- Lower half of a two-blade folding propeller hub, bolted on a motor.
- Datum: motor's top face on the shaft axis, z up, blades along ±y.
- Motor: two M4 threads at y = ±18; a shaft head 12 mm across stands 2.5 mm proud at the centre.
- Blade pivots at y = ±35: steel sleeves with an 8 mm shank and a 12 mm head underneath.
- On each sleeve: a wave spring 11.8 mm across, 2.3 mm high in use; a 0.8 mm washer, 24 mm across; a blade eye 25 mm across and 12.1 mm thick; another 0.8 mm washer.
- A 3 mm cover plate needs support with its underside at z = 20. An M5 screw holds it to the top of each sleeve.
- Blades swing about 100 degrees each way.
- Load: each blade pulls 3 kN outward at 6,900 rpm and lifts 60 N.
- Outdoors, with pesticide spray. Make 18,000 a year.

The 3 kN pull runs from pivot to pivot, so the yoke is forged in 6061-T6 with its grain along that line. Both pivot holes are then bored in one set-up, because uneven pivots would unbalance the propeller.

The bar is 92 mm long, 22 mm wide at the pivots and 26 mm at the middle. It is 5.8 mm thick under the blades. A spring pocket 1.8 mm deep leaves 4 mm round each sleeve. The net section there is about 70 mm², so the whole pull gives 3,000 / 70 = 43 MPa on average. But the pull acts at the blade's mid-height, z = 13.15, which is 10.25 mm above the bar's. Without the cover plate, 3,000 × 10.25 = 31 N m would bend the bar. Across a pivot hole and its pocket, 9.3 mm of the width is 5.8 mm thick and 4.7 mm is 4 mm thick, which leaves a section modulus of about 60 mm³. So that adds 30,750 / 60 = 510 MPa, far past the yield of 6061-T6 at about 275 MPa, and the blade's lift relieves only part of it. So the cover plate must hold the sleeves' tops. By the levers it takes 10.25 / 18.6 = 55% of the pull, or 1.65 kN. The propeller must never run with the plate off or a blade screw loose.

The pocket floor lies at z = 4, and the 16 mm stack brings the cover plate to z = 20. Two 8.2 mm posts at the screws carry the plate. They clear the blade eyes by at least 0.2 mm and stop the shanks at the end of their swing. Two 6 mm pillars beside the shaft also support the plate. A recess 12.1 mm across and 2.6 mm deep clears the shaft head.

CAD program (FreeCAD, mm):

```python
"""Hub yoke."""

import math
import FreeCAD as App
import Part
from FreeCAD import Vector

INCH = 25.4
CAST_DRAFT = 3  # draft of the bar's edges, degrees; the posts and pillars have less
SHAFT_HEAD_D = 12
SHAFT_HEAD = 2.5
HUB_SCREW_Y = 18
BLADE_PIVOT_Y = 35
HUB_PLATE = 5.8
HUB_END_R = 11
PIVOT_D = 8
PIVOT_LENGTH = 16
WAVE_POCKET = 1.8
WAVE_POCKET_D = INCH / 2
HUB_GAP = PIVOT_LENGTH - WAVE_POCKET
BLADE_EYE_D = 25


def lean(depth, angle):
    return abs(depth) * math.tan(math.radians(angle))


def outline(points, r, z, inset=0):
    """A wire at height z from its anticlockwise corners, rounded by r, then moved inwards by inset."""
    corners = [Vector(x, y, z) for x, y in points]
    arcs = []
    for i, corner in enumerate(corners):
        a = (corner - corners[i - 1]).normalize()
        b = (corners[(i + 1) % len(corners)] - corner).normalize()
        turn = 1 if a.cross(b).z > 0 else -1  # -1 at a hollow corner
        n1, n2 = Vector(a.y, -a.x, 0), Vector(b.y, -b.x, 0)
        centre = corner - (n1 + n2) * (turn * r / (1 + n1.dot(n2)))
        middle = (n1 + n2).normalize()
        reach = turn * (r - turn * inset)
        arcs.append([centre + n * reach for n in (n1, middle, n2)])
    edges = []
    for i, arc in enumerate(arcs):
        edges.append(Part.Arc(*arc).toShape())
        edges.append(Part.LineSegment(arc[2], arcs[(i + 1) % len(arcs)][0]).toShape())
    return Part.Wire(edges)


def post(d, z0, z1, draft, at):
    """Feature: round bosses, d across at z0."""
    return [Part.makeCone(d / 2, d / 2 - lean(z1 - z0, draft), z1 - z0, Vector(x, y, z0)) for x, y in at]


def bore(d, z0, z1, at=((0, 0),)):
    """Feature: round holes, d across."""
    return [Part.makeCylinder(d / 2, abs(z1 - z0), Vector(x, y, min(z0, z1))) for x, y in at]


FORGE_STOCK = 1
HUB_SCREWS = [(0, -HUB_SCREW_Y), (0, HUB_SCREW_Y)]
BLADE_PIVOTS = [(0, -BLADE_PIVOT_Y), (0, BLADE_PIVOT_Y)]
HUB_WAIST = 13
HUB_PLAN = [(-HUB_END_R, -BLADE_PIVOT_Y - HUB_END_R), (HUB_END_R, -BLADE_PIVOT_Y - HUB_END_R), (HUB_END_R, -HUB_SCREW_Y), (HUB_WAIST, 0), (HUB_END_R, HUB_SCREW_Y),
            (HUB_END_R, BLADE_PIVOT_Y + HUB_END_R), (-HUB_END_R, BLADE_PIVOT_Y + HUB_END_R), (-HUB_END_R, HUB_SCREW_Y), (-HUB_WAIST, 0), (-HUB_END_R, -HUB_SCREW_Y)]
HUB_POST_D, HUB_PILLAR_D, HUB_PILLARS, HUB_POST_DRAFT, HUB_HEIGHT = 8.2, 6, [(-8.4, 0), (8.4, 0)], 1.6, HUB_PLATE + HUB_GAP
HUB_HOLE, HUB_RECESS, PIVOT_SEAT, BLADE_LAND_D = 4.2, (SHAFT_HEAD_D + 0.1, SHAFT_HEAD + 0.1), PIVOT_D - 0.03, BLADE_EYE_D + 0.4


def make_hub_yoke(machined=True):
    """Forged, so that the grain runs from pivot to pivot, along the blades' pull."""
    stock, deck = 0 if machined else FORGE_STOCK, HUB_PLATE + FORGE_STOCK
    bottom = outline(HUB_PLAN, HUB_END_R - 2.5, -stock, lean(deck + stock, CAST_DRAFT))
    top = outline(HUB_PLAN, HUB_END_R - 2.5, deck)
    yoke = Part.makeLoft([bottom, top], True, True)
    posts = post(HUB_POST_D, deck, HUB_HEIGHT + stock, HUB_POST_DRAFT, HUB_SCREWS)
    pillars = post(HUB_PILLAR_D, deck, HUB_HEIGHT + stock, HUB_POST_DRAFT, HUB_PILLARS)
    yoke = yoke.fuse(posts + pillars).removeSplitter()
    # the feet of the posts and pillars are the full circles on the deck
    feet = [e for e in yoke.Edges if isinstance(e.Curve, Part.Circle) and len(e.Vertexes) == 1 and abs(e.CenterOfMass.z - deck) < 1e-4]
    yoke = yoke.makeFillet(1, feet)
    if machined:
        holes = bore(HUB_RECESS[0], 0, HUB_RECESS[1])
        holes += bore(BLADE_LAND_D, HUB_PLATE, HUB_HEIGHT, BLADE_PIVOTS)
        holes += bore(WAVE_POCKET_D, HUB_PLATE, HUB_PLATE - WAVE_POCKET, BLADE_PIVOTS)
        holes += bore(HUB_HOLE, 0, HUB_HEIGHT, HUB_SCREWS)
        holes += bore(PIVOT_SEAT, 0, HUB_PLATE, BLADE_PIVOTS)
        for hole in holes:
            yoke = yoke.cut(hole)
    return yoke.removeSplitter()


result = make_hub_yoke()
Part.show(result)
```
